A wheel brush, 83 mm in diameter and 12 mm wide with a 12 mm bore and a 43 mm hub, is to be mounted on a gearbox shaft. The shaft is 12 mm in diameter and stands 26 mm out of the gearbox's nose, with a flat from 6 to 26 mm. The wheel's middle must run 43 mm in front of the nose. On its outer side come a loose flange 6 mm thick, a 2.5 mm washer and an M12 lock nut 14.4 mm high. The wheel turns at up to 1,400 rpm with a peak torque of 1.1 N m, and its bristles push with up to 40 N. It wears out and is changed by the user with ordinary spanners. A commutator passes 39 mm below the axis. The yearly need is 40.

The gearbox shaft is too short to reach the wheel, so the arbor extends it. It starts 2 mm off the nose with a hub of 26 mm, bored 12 mm and 26 mm deep. An M5 set screw, 13 mm in, meets the shaft's flat near its middle; 1.1 N m is only about 180 N at the shaft's surface.

A solid 44 mm flange backs the wheel's hub and stays 17 mm above the commutator. Beyond it a 12 mm stud runs on for 37 mm. Wheel, flange, washer and nut take 34.9 mm, so the lock nut grips on full thread.

Two flats, 22 mm apart, let a spanner hold the arbor while the nut is loosened, so the gearbox doesn't take that torque. C45 stands up to repeated brush changes. The arbor is turned from both ends, the bore is reamed so that the wheel runs true, and nickel plating keeps off rust.

The model, in FreeCAD:

```python
"""Brush arbor. z = 0 is the hub's open end, 2 mm in front of the gearbox's nose, and z runs from there towards the wheel."""

import FreeCAD as App
import Part
from FreeCAD import Vector

RIGHT = Vector(1, 0, 0)
SIDES = (-1, 1)
WORK_Y = 100
HEAD_Y = 205
BRUSH_W = 12
BRUSH_FLANGE = (44, 6)
GEARBOX_SHAFT = 12
ARBOR_START = 64


def turned(points):
    """Revolves the half section (radius, z) about Z."""
    corners = [Vector(0, radius, z) for radius, z in points]
    face = Part.Face(Part.makePolygon(corners + corners[:1]))
    return face.revolve(Vector(0, 0, 0), Vector(0, 0, 1), 360)


ARBOR_FACE = HEAD_Y - WORK_Y - BRUSH_W / 2 - ARBOR_START
ARBOR_END = ARBOR_FACE + 37
ARBOR_SET_SCREW, ARBOR_FLATS = 13, (22, 12)

r, flange = GEARBOX_SHAFT / 2, BRUSH_FLANGE[0] / 2
arbor = turned([
    (0, 0),
    (12.5, 0),
    (13, 0.5),
    (13, ARBOR_FACE - BRUSH_FLANGE[1]),
    (flange, ARBOR_FACE - BRUSH_FLANGE[1]),
    (flange, ARBOR_FACE),
    (r, ARBOR_FACE),
    (r, ARBOR_END - 1),
    (r - 1, ARBOR_END),
    (0, ARBOR_END),
])
arbor = arbor.cut(turned([(0, 0), (r + 0.3, 0), (r, 0.3), (r, 26), (0, 29.6)]))
arbor = arbor.cut(Part.makeCylinder(5 / 2, 13, Vector(0, 0, ARBOR_SET_SCREW), RIGHT))
for s in SIDES:  # a spanner holds it here while the brush is changed
    y = min(s * ARBOR_FLATS[0] / 2, s * 13)
    arbor = arbor.cut(Part.makeBox(26, 13 - ARBOR_FLATS[0] / 2, ARBOR_FLATS[1], Vector(-13, y, 0)))

result = arbor.removeSplitter()
Part.show(result)
```
